Each ear of a toy puppy folds on a fixed foot, which the two halves of the head trap between them. Design that foot. It is pink, and 200,000 are needed a year.

Measured from the hinge axis and the ear's middle, in mm:
- Rear head shell: a slot 24.4 wide and 3.75 deep, ending 16.8 below the hinge.
- Front head shell: two pockets, from 9.05 to 12.2 either side of the middle, also 3.75 deep. Between them it is nearly flush with the joint.
- A screw boss of the front shell, 4.8 across, crosses the joint 20 below the hinge.
- The flap has a disc at each end of the hinge, 11.2 across, inner faces 9.4 from the middle.
- Two 2.9 pins, fixed in the flap, reach inward to 4.4 from the middle.
- An O-ring, 3 × 1, on each pin must brake the flap, which swings 60° and stays where it is put.
- Children lift the 400 g toy by one ear: 4 N.

The foot must sit fast in the head, carry the hinge and brake it. It is one injection moulding in pink ABS.

A 7.1 mm barrel runs along the hinge, 18.3 mm long, so it has 0.25 mm at each end to the flap's discs. Bores of 3.1 mm take the pins; slides form them. Round each bore is a recess 0.55 mm deep. That leaves 0.8 mm for the 1 mm O-ring, whose 0.2 mm squeeze gives the friction.

Below the barrel, a plate 3.6 mm thick fills the slot of the rear shell, and two posts enter the pockets of the front shell. The ear can then neither twist nor rock once the head is closed.

A tongue runs on past the slot, with a 5.25 mm hole round the head's screw boss. When the toy hangs by its ear, the boss holds the tongue, and the pull doesn't depend on clamping.

The model, in CadQuery:

```python
"""Ear base."""

import math
import cadquery as cq

CORE_DRAFT = 0.6  # bosses, ribs and wells
SHELL_SCREW = (2.3, 1.85, 4.8, 5)
EAR_W = 26
EAR_T = 7.2
EAR_RIM = 3.6
EAR_DISC = 11.2
EAR_PIN = 3
EAR_BARREL, EAR_RING, EAR_RING_SEAT = EAR_W / 2 - EAR_RIM - 0.15, (3, 1), 0.65  # half length; the O-rings that brake the flap and their recess; the discs' clearance then takes 0.1 off each end, and off the recess
EAR_FOOT, EAR_HOLE = 16.5, 20  # below the hinge


def slope(degrees):
    return math.tan(math.radians(degrees))


barrel, wide, half = EAR_BARREL, EAR_W / 2 - 1, EAR_T / 2

# The plate: its body, the strip under the barrel and the tapering foot
body = (
    cq.Workplane("XY")
    .center(0, -EAR_FOOT / 2)
    .rect(2 * wide, EAR_FOOT)
    .extrude(-half, taper=CORE_DRAFT)
)
strip = cq.Workplane("XY").rect(2 * barrel, EAR_T).extrude(-half, taper=CORE_DRAFT)
foot_end, foot_top = -EAR_HOLE - 4.2, EAR_HOLE + 4.2 - 2 * EAR_FOOT  # the foot's flanks run on into the body
foot = (
    cq.Workplane("XY")
    .polyline([(3, foot_end), (9, foot_top), (-9, foot_top), (-3, foot_end)])
    .close()
    .extrude(-half, taper=CORE_DRAFT)
)

cheeks = (
    cq.Workplane("XY")
    .pushPoints([(side * (barrel + wide) / 2, -EAR_FOOT / 2) for side in (1, -1)])
    .rect(wide - barrel, EAR_FOOT)
    .extrude(half, taper=CORE_DRAFT)
)
hinge = cq.Workplane("YZ").circle((EAR_T - 0.1) / 2).extrude(barrel, both=True)

# Room for a disc, its O-ring and its pin, turned about the hinge
pin, ring, disc = (EAR_PIN + 0.1) / 2, (EAR_RING[0] + 2.35 * EAR_RING[1]) / 2, (EAR_DISC + 0.5) / 2
seat = barrel - EAR_RING_SEAT
bore = (
    cq.Workplane("XY")
    .polyline([
        (0.8, 0),
        (0.8, pin - (barrel - 0.8) * slope(CORE_DRAFT)),
        (seat, pin - EAR_RING_SEAT * slope(CORE_DRAFT)),
        (seat, ring),
        (barrel - 0.1, ring),
        (barrel - 0.1, disc),
        (EAR_W, disc),
        (EAR_W, 0),
    ])
    .close()
    .revolve(360, (0, 0), (1, 0))
)

# the head's screw boss passes here
screw = (SHELL_SCREW[2] + 0.45) / 2
passage = cq.Solid.makeCone(
    screw, screw + half * slope(CORE_DRAFT), half, cq.Vector(0, -EAR_HOLE, 0), cq.Vector(0, 0, -1)
)

result = (
    body.union(strip)
    .union(foot)
    .union(cheeks)
    .union(hinge)
    .cut(bore)
    .cut(bore.mirror("YZ"))
    .cut(cq.Workplane(obj=passage))
)
```
